- Carries the clamping handle of a thermal cycler's lid and turns two cams together, one at each side.
- Distances are from the shaft's middle, the same on both sides.
- Plain bushes: bore 10.05 mm, from 66.5 to 73.5. The shaft is pushed in through both from one side.
- Cams: 3 mm thick, inner face at 73.7, bore 10.1 with two flats 7.1 apart. Both cams stand at the same angle.
- Handle cheeks: hubs from 76.7 outward, with a flatted bore closed at 96.3. An M3 countersunk screw draws each hub inward against its cam; its tip reaches in to 86.3.
- Torque: 40 N at a grip 111 mm away, 4.4 N m, possibly all on one cheek.
- Clamping: each cam pushes up with 108 N at 75, each cheek pulls down at 90.
- Turns 53° per use; alcohol may creep in.
- 4,000 a year.

Both cams must turn as one even when the hand pushes at one end of the grip. Then half the torque, 2.2 N m, crosses the 147 mm between the cams and twists the shaft by 2,220 x 147 / (77,000 x 974) = 0.0044 rad, or 0.25°.

It is turned from 303 stainless, which cuts freely and stands the alcohol. The diameter of 9.98 mm runs in the bushes, and nothing on the shaft is larger, so it can be pushed through them.

Two flats 7 mm apart are milled on each end, from 73.7 mm outward, all in line so that the cams match. The flats drive cams and cheeks, and the 1.5 mm steps where they begin are the cams' seats. Bending there is at most 108 N x 15 mm / 68 mm³ = 24 MPa.

The shaft ends at 96 mm, 0.3 mm short of the bottom of the hubs, so each screw clamps hub, cam and step together. The M3 threads are 11 mm deep and the screws use 9.7 mm of them.

The model, in CadQuery:

```python
"""Cam shaft."""

import cadquery as cq

SHAFT_D = 10
FLATS = 7
CAM_X = 73.7
CAM_END = 96
SHAFT_THREAD = 11
SHAFT_FIT = 9.98
THREAD_PITCH = {3: 0.5, 4: 0.7, 5: 0.8}


def tapped(body, face, d, depth):
    """A blind thread, with the drilled hole running on two pitches."""
    pitch = THREAD_PITCH[d]
    return body.faces(face).workplane().cboreHole(d - pitch, d, depth, depth + 2 * pitch)


end = CAM_END
thread = 3

flats = (
    cq.Workplane("XZ")
    .rarray(FLATS + 10, 2 * (CAM_X + 25), 2, 2)
    .rect(10, 50)
    .extrude(SHAFT_D, both=True)
)

shaft = cq.Workplane("XY").circle(SHAFT_FIT / 2).extrude(end, both=True).cut(flats)
for face in ("<Z", ">Z"):
    shaft = tapped(shaft, face, thread, SHAFT_THREAD)

result = shaft
```
